A boarding path on an aircraft deck rests on two upright supports inside the hull, and this is one of them. Coordinates are radius from the hull's centre and height from the rim plane, in mm. The path's underside runs straight from (785, 313) to (1,500, 271) and on to (2,100, 140). The curved belly skin lies at −299 at radius 870 and −231 at 1,702. From 1,702 outward a float's top, at height 60, also gives support. Battery vents reach out to radius 835 up to the rim plane, with leads above them. The two supports stand 70 mm apart, with leads between them. A foam chock, 20 mm wide, ties each one's outer face to a duct wall at radius 1,269, from height −246 to −26. The support may take the whole of a 150 kg person, 1,470 N. Bilge water is possible. Make 40 a year, to be fitted before the deck closes.

This support is tall, lightly loaded and bears on thin skins, so I rout it from a 20 mm slab of rigid closed-cell PVC foam. Foam spreads the load along the belly without hard edges and takes up little water.

The lower edge follows the belly from 870 to 1,702. Beyond that the rib steps up and rests on the float. At the inner end only the top reaches in to 785; the edge below height 200 stays at 870, clear of vents and leads, with a 30 mm radius at the knee.

Two slots, 220 × 320 and 200 × 280 mm, save foam. The narrowest leg beside them is 80 mm wide. If it took the full load alone, it would see 1,470 / (80 × 20) = 0.92 MPa, so the foam must be a structural grade. But a plain leg of this height buckles sideways before it crushes. Foam of 80 kg/m³ has a modulus near 80 MPa. Even counted 190 mm wide, out to the slot's middle, and clamped at both ends of its 604 mm height, the plain leg gives way at 4π² × 80 × (190 × 20³ / 12) / 604² = 1,100 N, a quarter short of the 1,470 N. So a strip of the same foam, 20 mm thick and 60 mm deep, is glued on edge down the middle of the leg's outer face from belly to path. The inner face stays flat, clear of the leads. This makes the two supports mirror images, 20 a year of each. Leg and strip together have a second moment of area of 1.51 × 10⁶ mm⁴, and even with hinged ends hold π² × 80 × 1.51 × 10⁶ / 604² = 3,270 N. The chock and the float steady the other two legs. A small round relief clears the float's edge.

CAD program (CadQuery, mm):

```python
"""Walkway rib. Stands on the belly, and reaches out over the float.
Drawn lying flat: x is the radius, y the height from the rim plane, z the thickness.
This is the right-hand one, seen from the hull's centre; the left-hand one is its mirror image."""

import math
import cadquery as cq

HULL_R = 2250
FLAT_R = 780  # deck and belly are flat inside this circle
SKIN = 0.8
BOND = 0.1


class Half:
    """Deck or belly: its depth from the rim line, the radius of its duct lips, the straight collar that ends each lip,
    and its arcs from the rim inward (radius, slope of the normal at the end)."""

    def __init__(self, depth, lip, collar, arcs):
        self.depth = depth
        self.lip = lip
        self.collar = collar
        self.arcs = arcs


DECK = Half(332, 55, 12, ((95, 52), (520, 74), (3400, 83.5)))
BELLY = Half(300, 30, 20, ((45, 50), (540, 74), (3200, 83.7)))
RIB_ENDS, RIB_T = (870, 1700), 1
FOAM_H = 60
WALK_T = 18
WALK_STATIONS = (785, 1500, 2100)
WALK_RIB_T = 20
WALK_KNEE = 200
WALK_WINDOWS = ((1060, 220, 320), (1480, 200, 280))
WALK_STRIP = (910, 20, 60)  # radius of its middle, thickness, depth


def sin(angle):
    return math.sin(math.radians(angle))


def cos(angle):
    return math.cos(math.radians(angle))


def polar(radius, angle):
    return cq.Vector(radius * cos(angle), radius * sin(angle))


def bend_radius(thickness):
    return math.ceil(thickness)


def knee(thickness):
    """Outside radius of a bend."""
    return bend_radius(thickness) + thickness


def hull_line(half, inset):
    """The arcs of deck or belly from the rim line to the flat, inset from the outside: centre, radius, x of the end."""
    starts = [0, *(end for _, end in half.arcs)]
    rise = lambda arcs: sum((polar(r, b) - polar(r, a) for (r, b), a in zip(arcs, starts)), cq.Vector())
    crown = (HULL_R + rise(half.arcs).x - FLAT_R) / cos(starts[-1])
    arcs = [*half.arcs, (crown, 90)]
    point = cq.Vector(HULL_R, half.depth - rise(arcs).y)
    line = []
    for (radius, end), start in zip(arcs, starts):
        centre = point - polar(radius, start)
        point = centre + polar(radius, end)
        line.append((centre, radius - inset, centre.x + (radius - inset) * cos(end)))
    return line


def hull_height(half, inset, x):
    """Height of the section at a radius."""
    centre, radius, _ = next(a for a in hull_line(half, inset) if a[2] <= x)
    return centre.y + math.sqrt(radius ** 2 - (x - centre.x) ** 2)


def belly_point(x):
    return x, -hull_height(BELLY, SKIN + BOND, x)


WALK_LINE = [(x, hull_height(DECK, SKIN + BOND, x) - WALK_T) for x in WALK_STATIONS]

near, far = RIB_ENDS[0], RIB_ENDS[1] + knee(RIB_T)
joint = hull_line(BELLY, SKIN + BOND)[2][2]  # where the belly's crown meets its last arc

outline = (
    cq.Workplane("XY")
    .moveTo(*belly_point(near))
    .threePointArc(belly_point((near + joint) / 2), belly_point(joint))
    .threePointArc(belly_point((joint + far) / 2), belly_point(far))
    .lineTo(far, FOAM_H)
    .lineTo(WALK_STATIONS[-1], FOAM_H)
    .lineTo(*WALK_LINE[2])
    .lineTo(*WALK_LINE[1])
    .lineTo(*WALK_LINE[0])
    .lineTo(near, WALK_KNEE)
    .close()
)
rib = outline.extrude(WALK_RIB_T)

# strip on the outer face, against buckling of the inner leg
height = WALK_RIB_T + WALK_STRIP[2]
strip = outline.toPending().extrude(height).intersect(
    cq.Workplane("XY")
    .box(WALK_STRIP[1], 2 * DECK.depth, height, centered=(True, True, False))
    .translate((WALK_STRIP[0], 0, 0))
)

rib = (
    rib.edges(cq.selectors.NearestToPointSelector((near, WALK_KNEE, WALK_RIB_T / 2)))
    .fillet(30)
)
# relief for the float's edge
rib = rib.cut(cq.Workplane("XY").center(far + 3, FOAM_H - 3).circle(8).extrude(WALK_RIB_T))
for x, width, length in WALK_WINDOWS:
    rib = rib.cut(cq.Workplane("XY").center(x, -15).slot2D(length, width, 90).extrude(WALK_RIB_T))

result = rib.union(strip)
```
